Design the removable cover for the front and rear of an outdoor transformer case. It gives access for wiring and lets the warm air out. Sizes count from the middle of its lower edge.

- One person lifts it off: 20 kg at most.
- Seat: flat, with M6 threads at ±429 mm at heights of 44, 476 and 908, and at ±197 at 13.
- Above 935 mm it passes between side panels 880 apart.
- Hood: an eave overhangs the seat by about 100 mm, with its lower edge 977 up. A baffle hangs under the hood 111.5 behind the seat, down to a height of 1,035. The gap to it must stop a 12.7 mm rod.
- Outlet: at least 450 cm², sheltered by the eave. No opening may pass the rod.
- Outdoor, NEMA 3R.
- 600 a year.

Weight sets the sheet. In 2 mm DC01 the cover is 878 x 1,082 mm unfolded and weighs about 14 kg; 3 mm would make it 21 kg, over the limit. It is punched on a turret, bent once and powder-coated.

The front is flat to 933 mm. Above that a 150 mm strip leans inward at 45 degrees, which brings the outlets in under the eave and the top edge to 6 mm from the baffle. The strip has 98 slots of 52 x 10 mm, 489 cm² in all. They begin 40 mm up the strip, so the lowest opening lies about 128 mm behind the eave's edge and only 16 mm below it.

The width leaves 1 mm at each side panel. Six 8 mm holes take the side screws. At the bottom, two open slots can rest on loosely fitted screws, which carry the cover while the other six are driven.

The model, in CadQuery:

```python
"""Cover. Outer face on x = 0. The slotted top leans in under the eave; two open slots sit on the sill screws."""

from math import cos, radians, sin, tan
import cadquery as cq

SHEET, SHEET_R = 2, 2  # panels: thickness and inside bend radius
CLEARANCE_HOLE = {6: 8, 8: 9, 10: 11, 12: 13.5}
WIDTH = 889
HOOD_PLAY = 0.5  # each side
CASE_W = WIDTH - 2 * (SHEET + HOOD_PLAY)
INNER_W = CASE_W - 2 * SHEET
SLOPE = 45  # eaves and vent strips
COVER_PLAY = 1  # each side, where the vent strip passes between the side panels
COVER_W, COVER_H = INNER_W - 2 * COVER_PLAY, 933
VENT_L = 150
AIR_SLOT, AIR_SLOT_PITCH = (52, 10), 60  # stops a 12.7 mm rod
VENT_COLUMNS, VENT_ROWS, VENT_ROW_PITCH, VENT_FIRST_ROW = 14, 7, 15, 45
SCREW_D = 6
SCREW_EDGE = 13  # panel screws from the nearest edge
COVER_SCREW_Y, COVER_SCREW_ZS = CASE_W / 2 - SCREW_EDGE, [44 + 432 * k for k in range(3)]
SILL_SCREW_Y = 197
SIDES = (1, -1)

lean = cq.Vector(cos(radians(SLOPE)), 0, sin(radians(SLOPE)))
vent = cq.Plane(
    origin=(VENT_FIRST_ROW * lean.x, 0, COVER_H + VENT_FIRST_ROW * lean.z),
    xDir=lean,
    normal=(-lean.z, 0, lean.x),
)
top_x, top_z = VENT_L * lean.x, COVER_H + VENT_L * lean.z
inner_bend_z = COVER_H - SHEET * tan(radians(90 - SLOPE) / 2)

cover = (
    cq.Workplane("XZ")
    .polyline([
        (top_x, top_z),
        (0, COVER_H),
        (0, 0),
        (SHEET, 0),
        (SHEET, inner_bend_z),
        (top_x + SHEET * lean.z, top_z - SHEET * lean.x),
    ])
    .close()
    .extrude(COVER_W / 2, both=True)
    .edges(cq.selectors.NearestToPointSelector((SHEET, 0, inner_bend_z)))
    .fillet(SHEET_R)
    .edges(cq.selectors.NearestToPointSelector((0, 0, COVER_H)))
    .fillet(SHEET_R + SHEET)
)

screw_holes = (
    cq.Workplane("YZ")
    .pushPoints([(side * COVER_SCREW_Y, z) for side in SIDES for z in COVER_SCREW_ZS])
    .circle(CLEARANCE_HOLE[SCREW_D] / 2)
    .extrude(SHEET)
)
sill_slots = (
    cq.Workplane("YZ")
    .pushPoints([(side * SILL_SCREW_Y, 0) for side in SIDES])
    .slot2D(2 * SCREW_EDGE + CLEARANCE_HOLE[SCREW_D], CLEARANCE_HOLE[SCREW_D], 90)
    .extrude(SHEET)
)
air_slots = (
    cq.Workplane(vent)
    .rarray(VENT_ROW_PITCH, AIR_SLOT_PITCH, VENT_ROWS, VENT_COLUMNS, center=(False, True))
    .slot2D(*AIR_SLOT, 90)
    .extrude(-SHEET)
)

result = cover.cut(screw_holes).cut(sill_slots).cut(air_slots)
```
